- Needed: a cover for the upper end of a spindle housing. It keeps a roller bearing's outer ring in place and holds back the oil mist.
- Datum: the housing's top face, 200 mm across, on the spindle's axis.
- The ring sits in a 125 mm bore, its face 4 mm below the datum. That face is open inside 110 mm.
- The hub of an encoder wheel, 90 mm in diameter, passes through at up to 7,500 rpm.
- Room: the wheel's teeth, 130 mm across, start 19 mm up. At the front a sensor, 28 mm wide, hangs 16 mm up. Two hose elbows on the housing reach in to 79.5 mm from the axis.
- Load: none along the axis, as the bearing lets the shaft float.
- Clean, oily air under a cover.
- 40 a year.

The bearing passes on no thrust, so the cap only has to keep the ring still and the oil in. It is a round part, turned from hollow C45 bar.

- **Spigot:** 124.95 mm in the 125 mm bore centres the cap. A ring of this size may be 0.15 mm narrow, and a spigot of just 4 mm would leave it loose by as much. So each spigot is turned to the depth measured down to the fitted ring plus 0.05 mm: 4.05 mm for a ring of full width, as in the program, and 4.2 mm for the narrowest. The flange then stands 0.05 mm off the housing until the screws are tightened, so that they clamp the ring. Its 114 mm opening stays clear of the ring's own 110 mm mouth.
- **Lip:** a 90.6 mm bore leaves 0.3 mm round the hub. At 7,500 rpm the hub's surface runs at π x 0.09 x 125 = 35 m/s, so a narrow gap is used and nothing rubs.
- **Flange:** 155 mm across and 7.95 mm thick, its top 8 mm above the datum. Four M6 screws on a 141 mm circle leave 5 mm of housing between thread and bore. The flange ends 2 mm short of the elbows. The screw heads end 14 mm up, lower than the sensor.

The part in FreeCAD (millimetres):

```python
"""Rear cap.

z runs up the spindle's axis from the gauge line at its nose; the datum, the housing's top face, lies at z = 460.
"""

import math
import FreeCAD as App
import Part
from FreeCAD import Vector

CLEARANCE = {3: 3.4, 4: 4.5, 5: 5.5, 6: 6.6, 8: 9, 10: 11, 12: 13.5, 16: 17.5, 24: 26}
TAIL_BEARING = (80, 125, 22)
CARTRIDGE_ZS = (60, 460)
TAIL_BEARING_Z = 434
ENCODER_Z = TAIL_BEARING_Z + TAIL_BEARING[2]
REAR_CAP_T = 8
RING_CLAMP = 0.05  # the spigot is turned to the depth measured down to the fitted ring, plus this


def polar(radius, angle, centre=(0, 0)):
    return (centre[0] + radius * math.cos(math.radians(angle)), centre[1] + radius * math.sin(math.radians(angle)))


def bolt_circle(across, count, z, start=0, centre=(0, 0)):
    return [Vector(*polar(across / 2, start + 360 * k / count, centre), z) for k in range(count)]


def turned(profile):
    """Revolves (radius, z) about Z."""
    points = [Vector(r, 0, z) for r, z in profile]
    face = Part.Face(Part.makePolygon(points + points[:1]))
    return face.revolve(Vector(0, 0, 0), Vector(0, 0, 1), 360)


seat_z = CARTRIDGE_ZS[1]
under_z = seat_z + RING_CLAMP  # the flange's underside, before the screws are tightened
top_z = seat_z + REAR_CAP_T
spigot_r = (TAIL_BEARING[1] - 0.05) / 2
flange_r = 155 / 2
recess_r = 114 / 2
bore_r = 90.6 / 2
lead = 0.5

cap = turned([
    # outside, upwards
    (spigot_r - lead, ENCODER_Z),
    (spigot_r, ENCODER_Z + lead),
    (spigot_r, under_z),
    (flange_r - lead, under_z),
    (flange_r, under_z + lead),
    (flange_r, top_z - lead),
    (flange_r - lead, top_z),
    # bore, downwards
    (bore_r + lead, top_z),
    (bore_r, top_z - lead),
    (bore_r, seat_z + 1 + lead),
    (bore_r + lead, seat_z + 1),
    (recess_r, seat_z + 1),
    (recess_r, ENCODER_Z + lead),
    (recess_r + lead, ENCODER_Z),
])

# clearance holes for the M6 cap screws, through the flange
holes = [Part.makeCylinder(CLEARANCE[6] / 2, REAR_CAP_T + 2, p) for p in bolt_circle(141, 4, seat_z - 1, 45)]
result = cap.cut(holes)
Part.show(result)
```
